- Goes between a thumb hook and the thin slide tube that the hook moves, so that the thumb's push does not dent or tear the tube.
- Below: a brass tube, 13.5 mm outside, wall 0.375 mm. The part lies along its top line, flush with the tube's front end.
- Above: a hook of 3 mm wire. Its underside is hollowed to 15.1 mm diameter and bears on a strip about 2.7 mm wide and 10 mm long, along the tube.
- Load: 30 N along the tube, 12 mm above its surface, either way.
- The tube's bore is a sliding fit and must stay round.
- Sweat and polishing. 20,000 needed yearly.

The push gives a moment of 30 x 12 = 360 N·mm. On the hook's own strip, 2.7 x 10 mm, that would pull on the solder with about 8 MPa, along a narrow line of a 0.375 mm wall.

A curved pad spreads it. It is 10 mm long and 10 mm wide across the chord, about 11 mm round the tube, which brings the peak down to about 2 MPa.

The pad is 0.8 mm thick: 13.5 mm diameter inside to lie on the tube, 15.1 mm outside to fill the hook's hollow. It is pressed from C260 brass strip, which is ductile enough for the curve.

The hook is silver-brazed to the pad first. The pair is then soft-soldered to the tube, so the thin wall never sees brazing heat and keeps its hardness and shape. Silver plate follows.

The model, in FreeCAD:

```python
"""Thumb foot, drawn upside down: the pad lies on -z, and the hook goes below it.

The origin is on the tube's axis, midway along the pad; x runs along the tube.
"""

import FreeCAD as App
import Part
from FreeCAD import Vector

OUTER_D = 13.5
THUMB_FOOT_L, THUMB_FOOT_W, THUMB_FOOT_D = 10, 10, 15.1  # spreads the thumb's push over the thin tube

start = Vector(-THUMB_FOOT_L / 2, 0, 0)
axis = Vector(1, 0, 0)
ring = Part.makeCylinder(THUMB_FOOT_D / 2, THUMB_FOOT_L, start, axis).cut(
    Part.makeCylinder(OUTER_D / 2, THUMB_FOOT_L, start, axis)
)
foot = ring.common(
    Part.makeBox(
        THUMB_FOOT_L,
        THUMB_FOOT_W,
        THUMB_FOOT_D,
        Vector(-THUMB_FOOT_L / 2, -THUMB_FOOT_W / 2, -THUMB_FOOT_D),
    )
)

result = foot
Part.show(result)
```
